This plate forms the far side of a welding positioner's frame and holds up one end of the tilting cradle. Measure x forward from the tilt axis and z from the floor; the axis is at z = 769.

- Rail below: 60 mm wide, top at z = 95, from x = -885.
- Bearing pad: 363 mm long, falling forward at 45°, its underside 118.9 mm from the axis. Its lower end is 203 mm down the slope from the point nearest the axis.
- The table overlaps the plate; its underside sweeps past 255 mm from the axis.
- Deck at z = 805, with M8 screws at x = -861 and -574.
- Welding-current stud at (-292, 185), in a 21.2 mm insulating bush. Its lock plate takes M6 screws 40 mm above and below, from inside.
- Five M6 conduit clips inside: (-760, 370), (-620, 400), (-480, 430), (-340, 460), (-230, 520).

Below z = 300, keep the front open ahead of x = -150. The bearing presses down with 15 kN. Yearly need: 150.

The table decides the upper front of this plate. I end it in a 45° slope that carries the pad. The slope's corners lie 207 and 233 mm from the tilt axis, so the table's underside, at 255 mm, clears them by at least 22 mm.

Below, the front edge rises from the rail at x = -188 and leans forward only above z = 312, which keeps the front open.

The plate is 20 mm S235, laser-cut and welded into the frame. Strength doesn't set that thickness: 15 kN x 57 mm = 0.86 kN m, on a section only 222 mm high, gives about 5 MPa. The threads use it. M8 in the top edge keeps 6 mm of steel on each side, and the M6 threads are 12 mm deep from inside, so the outer face stays closed.

The stud's hole is 22 mm, 0.8 mm over its bush. Cutting it with the outline costs no extra set-up.

The model, in OpenSCAD:

```openscad
// Far side plate.

$fn = 96;
eps = 0.01;

AXIS_Z = 769;  // height of the tilt axis, which crosses the plate's plane squarely at x = 0
REAR_X = -885;
DECK_Z = 805;
SIDE_T = 20;
TUBE_H = 80;
FOOT_T = 15;
RAIL_TOP = FOOT_T + TUBE_H;
KNEE_X = -188;
KNEE_Z = 312;
EARTH_HOLE = [-292, 185];
SLOPE = 45;  // of the bearing pads
PAD_TO = 203;
PAD_T = 30;
DECK_SCREWS = [-861, -574];  // x
PILLOW_H = 88.9;  // UCP216, from its foot to the axis
PAD_BOTTOM = -PILLOW_H - PAD_T;
SHOULDER_X = (PAD_BOTTOM - (DECK_Z - AXIS_Z) * cos(SLOPE)) / sin(SLOPE);  // where the slope meets the deck
LOCK_SCREWS = [[0, -40], [0, 40]];
STUD_BUSH_HOLE = 22;
CONDUIT_STEP = [140, 30];
PLATE_CLIPS = [
    for (n = [0:3]) [-760, 370] + n * CONDUIT_STEP,
    [-230, 520]
];
PITCH = [[6, 1], [8, 1.25]];

// x and z of the lower end of the side plate's slope
UNDER_PAD = [
    (PAD_TO - 3) * cos(SLOPE) + PAD_BOTTOM * sin(SLOPE),
    AXIS_Z - (PAD_TO - 3) * sin(SLOPE) + PAD_BOTTOM * cos(SLOPE)
];

// Holes down from z = 0.
module drill(places, d, depth) {
    for (place = places)
        translate([place.x, place.y, -depth])
            cylinder(d = d, h = depth + eps);
}

// Blind threads, drilled three pitches deeper.
module tap(places, d, depth) {
    pitch = lookup(d, PITCH);
    drill(places, d, depth);
    drill(places, round((d - pitch) * 10) / 10, depth + 3 * pitch);
}

// The side plate lies flat, y being the height above the floor.
module side_plate() {
    difference() {
        linear_extrude(SIDE_T, center = true)
            polygon([
                [REAR_X, RAIL_TOP],
                [KNEE_X, RAIL_TOP],
                [KNEE_X, KNEE_Z],
                UNDER_PAD,
                [SHOULDER_X, DECK_Z],
                [REAR_X, DECK_Z]
            ]);
        translate([0, DECK_Z, 0])
            rotate([-90, 0, 0])
                tap([for (x = DECK_SCREWS) [x, 0]], 8, 16);
    }
}

difference() {
    side_plate();
    translate([0, 0, SIDE_T / 2]) {
        drill([EARTH_HOLE], STUD_BUSH_HOLE, SIDE_T + eps);  // for the welding return's stud
        translate(EARTH_HOLE)
            tap(LOCK_SCREWS, 6, 12);
        tap(PLATE_CLIPS, 6, 12);
    }
}
```
